This is the shelf for two electronic units inside a drone's body. Datum: the centre of the flight controller, with −y toward the nose; heights count from the tops of the posts.

- Four posts with M3 threads stand at x, y = ±22.5. M3 × 6 screws come from above.
- The flight controller, 38 × 54 mm and 39 g, is taped on at the centre over foam.
- The leg controller, 47 × 32 mm and 13 g, is taped on at y = −83. It rises through a hatch in the body's top plate.
- The top plate's underside is 8.5 mm above the posts. A power board lies 11 mm below their tops.
- Two leads come up from below near y = −42 and must pass through.
- Room: x = ±40, y from −105 to +45.
- Loads reach 3 g on landing, with rotor vibration. 150 a year.

A flat plate does the whole job, and every feature is a cut-out, so I rout it from 1.5 mm G10 laminate. The material insulates, which matters 11 mm above a live power board.

The plate is 54 mm wide and runs from y = −100 to +27. That carries both units and leaves 4.5 mm from each post's centre to the edge. The holes are 3.4 mm for M3.

The leads pass through a 36 × 22 mm window at y = −42, between the units, with 4 mm corner radii. It leaves two strips 9 mm wide that carry the front end. At 3 g the leg controller weighs 0.38 N and acts 52 mm from the window's rear edge; the 8 g of plate ahead of that edge weigh 0.24 N and act at 41 mm. Together they make 30 N mm on a section modulus of 6.75 mm³, or 4.4 MPa. Thickness is therefore a matter of handling and stiffness, not strength.

The model, in OpenSCAD:

```openscad
// Avionics deck.

$fn = 96;

THIN = 1.5;
CLEAR_3 = 3.4;  // clearance hole for M3
POST_PITCH = 45;
DECK_HALF = 27;
DECK_FRONT = -100;
DECK_SLOT = [-42, 36, 22];  // y, length, width
CORNER = 4;
SIDES = [-1, 1];
POSTS = [for (sx = SIDES, sy = SIDES) [sx * POST_PITCH / 2, sy * POST_PITCH / 2]];


module outline(corners, radius) {
    offset(r = radius) offset(delta = -radius) polygon(corners);
}

module circles(d, places) {
    for (place = places) translate(place) circle(d = d);
}

module window(x, y, length, width, corner = 2) {
    translate([x, y])
        offset(r = corner)
            square([length - 2 * corner, width - 2 * corner], center = true);
}


linear_extrude(height = THIN)
    difference() {
        outline([
            [-DECK_HALF, DECK_FRONT],
            [DECK_HALF, DECK_FRONT],
            [DECK_HALF, DECK_HALF],
            [-DECK_HALF, DECK_HALF]
        ], CORNER);
        window(0, DECK_SLOT[0], DECK_SLOT[1], DECK_SLOT[2], CORNER);
        circles(CLEAR_3, POSTS);
    }
```
